The rear half of a toy's camera head, 20,000 a year, closes it against children and opens only with a screwdriver. With the datum on the head's axis at its underside, it continues the front half from y = 0 as a 31.8 mm square with 7.9 mm corners, z = 5.2 to 43.6 mm, and takes that half's 0.7 mm tongues at z = 15 and 31.5; two 2 mm screws at x = ±11.1, z = 25 clamp a carrier's ears at y = -6.1. It must catch 12 mm long hooks of the base (stems to x = ±13) and cap (±13.3), hold a 1.6 mm circuit board at z = 36.2 ending at y = 9.4 and a 1 mm one at z = 6.4 ending at y = 14.55, clear an 8.94 x 3.16 mm USB-C socket at z = 9, and stop a 24 mm button flange at z = 41.3 under 100 N.

Everything inside is arranged to draw along y, so this ABS moulding needs no slide: ribs, ledges and bosses all stand off the rear wall with 0.5° of draft.

The screws sit in 4 mm wells that run from the rear face to a 1.2 mm floor, inside bosses that press on the carrier's ears. Where a well breaks out of the round corner, a flat land blunts the edge.

The button lands on a 1.1 mm ring seat with a 21 mm opening. If this half took all 100 N, 3 mm from 52 mm of wall, the stress would be about 29 N/mm², under ABS's yield near 40. Two gussets brace the seat and hold the upper board down on its ribs, and two more ribs stop it from behind.

Ledges of 1.1 mm at top and bottom catch the hooks, so base and cap need no screws of their own. The 9.4 x 3.6 mm port leaves 0.2 mm round the socket.

The part in build123d (millimetres):

```python
"""Rear shell."""

import math
from build123d import *

PITCH = 16
GAP = 0.2  # every outline is this much under its grid size
CORNER_R = (PITCH - GAP) / 2
BLOCK_W = 2 * PITCH - GAP
DRAFT = 0.5  # walls, ribs and bosses lean by this along y, the way the mould draws
SLOPE = math.tan(math.radians(DRAFT))
RIB = 1.1
LEAD_IN = 0.3
BAND_H = 5.2
SEAM_Z = 43.6
DOME_Z = 25
FRONT, REAR = -1, 1
PLAY = 0.1
SHELL_WALL = 1.6
ROOM = BLOCK_W / 2 - SHELL_WALL
LEDGE = 1.1  # top and bottom walls, behind which cap and base hook
BASE_OPENING, CAP_OPENING = (10.5, 13.2), (12.3, 12.3)  # half width and depth of the openings in them
HOOK_L = 12
BASE_HOOK_X, CAP_HOOK_X = (11.9, 13), (12.3, 13.3)  # inner and outer face of a hook's stem
LAP_T, LAP_H = 0.7, 0.8
LAPS = [(15, 12), (31.5, 5)]  # height and length of the tongues at the seam
CASE_SCREW_X = 11.1
CASE_HOLE_D = 2.2
WELL_D, WELL_BOSS_D, WELL_FLOOR, WELL_WEB = 4, 6, 1.2, 4.4
WELL_LAND_Y, WELL_LAND_W = 13, 3.4  # blunts the edge where a well breaks out of the round corner
EAR_Y, EAR_T = -7.3, 1.2  # each screw clamps an ear of the carrier on the front half's boss
SCREW_Y = EAR_Y + EAR_T + WELL_FLOOR
REST_X = 13  # inner edge of the ribs under the main board
GUSSETS = {FRONT: (7.5, 10.2), REAR: (9.2, 7.4)}  # x and y of their tips; they brace the button's seat and hold the main board down
PORT_W, PORT_H, PORT_R = 9.4, 3.6, 1.6  # opening for a USB Type-C receptacle
PORT_RELIEF_W = 15.4
STROKE = 1.2  # the switch clicks after 0.5, which takes 1.0 at the rim; its silicone stem gives the rest
FLANGE_D, FLANGE_T = 24, 1.1
BUTTON_Z = SEAM_Z - FLANGE_T  # the switch holds the flange up against the cap
STOP_Z = BUTTON_Z - STROKE  # the seat in the half shells, on which the flange lands all round
SEAT_D = 21
MAIN_T = 1.6
MAIN_Z = 36.2
MAIN_TOP_Z = MAIN_Z + MAIN_T
MAIN_REAR_Y = 9.4
PCB_T = 1
LIGHT_BOARD_Z = BAND_H + LEDGE + ROOM * SLOPE
FLOOR_Z = LIGHT_BOARD_Z + PCB_T
LIGHT_REAR_Y = 14.55
USB_H = 3.16
UP = (Align.CENTER, Align.CENTER, Align.MIN)


def across(y, side=FRONT):
    """An upright plane at y, drawn on as (x, z), that faces the front; facing the rear, its x is reversed."""
    return Plane((0, y, 0), x_dir=(-side, 0, 0), z_dir=(0, side, 0))


def trough(side, inset=0, ledge=0):
    """The front or rear half of the head between band and cap; sides, top and bottom lean from the seam by the draft"""
    with BuildPart() as body:
        with BuildSketch(across(0, side)):
            with Locations((0, (BAND_H + SEAM_Z) / 2)):
                Rectangle(BLOCK_W - 2 * inset, SEAM_Z - BAND_H - 2 * ledge)
        extrude(amount=BLOCK_W / 2 - inset, taper=DRAFT)
        fillet(body.faces().sort_by(Axis.Y)[0 if side == FRONT else -1].edges().filter_by(Axis.Z), CORNER_R - inset)
    return body.part


def case_screws():
    return [(x, DOME_Z) for x in (-CASE_SCREW_X, CASE_SCREW_X)]


def both_sides(x, z):
    return [(-x, z), (x, z)]


def bar(y, to_y, places, width, height, widens=False):
    """Ribs or slots at the places (x, z), with that section at y; on the way to to_y they narrow or widen by the draft."""
    root, tip = (to_y, y) if widens else (y, to_y)
    side, more = FRONT if tip < root else REAR, 2 * abs(to_y - y) * SLOPE * widens
    with BuildPart() as bars:
        with BuildSketch(across(root, side)):
            with Locations(*[(-side * x, z) for x, z in places]):
                Rectangle(width + more, height + more)
        extrude(amount=abs(to_y - y), taper=DRAFT)
    return bars.part


def screw_posts(y, to_y, diameter):
    """Round bosses or holes on the screws' axes, which widen by the draft from y to to_y."""
    length = abs(to_y - y)
    with BuildPart() as posts:
        with Locations(across(y, FRONT if to_y < y else REAR)), Locations(*case_screws()):
            Cone(diameter / 2, diameter / 2 + length * SLOPE, length, align=UP)
    return posts.part


def half_shell(side, rest_y):
    """What both halves have inside: ledges, the button's seat, and ribs for the main board, which rests on them at rest_y"""
    wall = side * BLOCK_W / 2
    seat_z = STOP_Z - FLANGE_D / 2 * SLOPE - RIB / 2
    gusset_x, gusset_y = GUSSETS[side]
    with BuildPart() as ribs:
        add(bar(0, wall, [(0, seat_z)], BLOCK_W, RIB, widens=True))
        Cylinder(SEAT_D / 2, SEAM_Z, align=UP, mode=Mode.SUBTRACT)
        add(bar(0, wall, both_sides((REST_X + BLOCK_W / 2) / 2, MAIN_Z - rest_y * SLOPE - RIB / 2), BLOCK_W / 2 - REST_X, RIB, widens=True))
        add(bar(side * gusset_y, wall, both_sides(gusset_x, (MAIN_TOP_Z + PLAY + seat_z) / 2), RIB, seat_z - MAIN_TOP_Z - PLAY, widens=True))
        add(trough(side, SHELL_WALL / 2), mode=Mode.INTERSECT)
    with BuildPart() as half:
        add(trough(side))
        add(trough(side, SHELL_WALL, LEDGE), mode=Mode.SUBTRACT)
        for (x, y), stem, z in ((BASE_OPENING, BASE_HOOK_X, BAND_H), (CAP_OPENING, CAP_HOOK_X, SEAM_Z)):
            add(bar(0, side * y, [(0, z)], 2 * x, 3 * LEDGE), mode=Mode.SUBTRACT)
            add(bar(0, side * (HOOK_L + PLAY) / 2, [(0, z)], 2 * (stem[1] + PLAY), 3 * LEDGE), mode=Mode.SUBTRACT)
        add(ribs.part)
    return half.part


def wells():
    """From the rear face down to the seats of the screws' heads, with their holes."""
    with BuildPart() as pins:
        add(screw_posts(SCREW_Y, BLOCK_W / 2, WELL_D))
        add(bar(WELL_LAND_Y, BLOCK_W / 2, both_sides(CASE_SCREW_X + WELL_D / 2, DOME_Z), WELL_D, WELL_LAND_W, widens=True))
        with Locations(across(SCREW_Y)), Locations(*case_screws()):
            Cylinder(CASE_HOLE_D / 2, WELL_FLOOR, align=UP)
    return pins.part


with BuildPart() as bosses:
    add(screw_posts(EAR_Y + EAR_T, BLOCK_W / 2, WELL_BOSS_D))
    chamfer(bosses.edges().group_by(Axis.Y)[0], LEAD_IN)
    add(bar(0, BLOCK_W / 2, both_sides(ROOM, DOME_Z), 2 * (ROOM - CASE_SCREW_X), WELL_WEB, widens=True))
    add(trough(REAR, SHELL_WALL / 2) + trough(FRONT, SHELL_WALL / 2), mode=Mode.INTERSECT)
with BuildPart() as shell:
    add(half_shell(REAR, MAIN_REAR_Y))
    add(bosses.part)
    add(wells(), mode=Mode.SUBTRACT)
    add(bar(MAIN_REAR_Y + PLAY, ROOM + LEAD_IN, both_sides(GUSSETS[REAR][0], MAIN_TOP_Z), RIB, 2 * MAIN_T, widens=True))  # stops behind the main board
    for z, length in LAPS:
        add(bar(0, LAP_H + PLAY, both_sides(ROOM, z), 2 * (LAP_T + PLAY / 2), length + 2 * PLAY), mode=Mode.SUBTRACT)
    with BuildSketch(across(BLOCK_W / 2)):  # charging port
        with Locations((0, FLOOR_Z + USB_H / 2)):
            RectangleRounded(PORT_W, PORT_H, PORT_R)
    extrude(amount=SHELL_WALL, mode=Mode.SUBTRACT)
    with Locations((0, LIGHT_REAR_Y + PLAY, LIGHT_BOARD_Z)):  # slot for the light board's rear edge
        Box(PORT_RELIEF_W, SHELL_WALL, PCB_T + PLAY, align=(Align.CENTER, Align.MAX, Align.MIN), mode=Mode.SUBTRACT)

result = shell.part
```
